- Eight of these hold the three round decks of a robot's base apart, four per storey; 1,600 a year.
- Faces of the decks: 125 mm apart in both storeys, and they must end up parallel.
- Each deck has one M8 screw on the post's axis. They reach 15 mm into the post from the 10 mm bottom plate, and 14 mm from the 6 mm decks.
- Load per post: up to 400 N push or pull along the axis, when someone pushes the figure at the shoulder until it tips, and 25 N across.
- Room: a battery bracket in the lower storey and a motor driver in the upper one leave 13 mm from the post's axis.
- Dry, indoors, never seen.

Both storeys have the same height, so one post serves all eight places. It is 20 mm round bar in aluminium 6061-T6, sawn, then faced to 125 mm; the faced ends are what keep the decks parallel.

Strength doesn't set the diameter: 400 N on the section left round the M8 thread is under 2 MPa. The bar's radius of 10 mm stays 3 mm clear of the nearest neighbour, leaves 6 mm of metal round the thread, and gives each deck a broad face to stand on. That face matters for the side load: 25 N at half the height is 1.6 N m, which the screw holds with only 160 N over the 10 mm from axis to rim.

Both ends are tapped M8, 20 mm deep, so the longest screw still has 5 mm to spare. Chamfers of 0.5 mm take off the burr.

CAD program (CadQuery, mm):

```python
"""Post."""

import cadquery as cq

POST_D = 20
POST_L = 125
PITCH = {3: 0.5, 4: 0.7, 5: 0.8, 6: 1, 8: 1.25}
CORE = {3: 2.5, 4: 3.3, 5: 4.2, 6: 5, 8: 6.8}


def tapped(m, thread):
    """What drill and tap take away; depth runs to the drill's point."""
    d = CORE[m]
    r, point = d / 2, 0.3 * d
    depth = thread + 3 * PITCH[m] + 0.3 * m
    return (
        cq.Workplane("XZ")
        .polyline([
            (0, -0.5),
            (m / 2, -0.5),
            (m / 2, thread),
            (r, thread),
            (r, depth - point),
            (0, depth),
        ])
        .close()
        .revolve(360, (0, 0), (0, 1))
    )


bottom_hole = tapped(8, 20)
top_hole = bottom_hole.mirror("XY", (0, 0, POST_L / 2))

post = (
    cq.Workplane("XY")
    .circle(POST_D / 2)
    .extrude(POST_L)
    .edges("%CIRCLE")
    .chamfer(0.5)
    .cut(bottom_hole)
    .cut(top_hole)
)

result = post
```
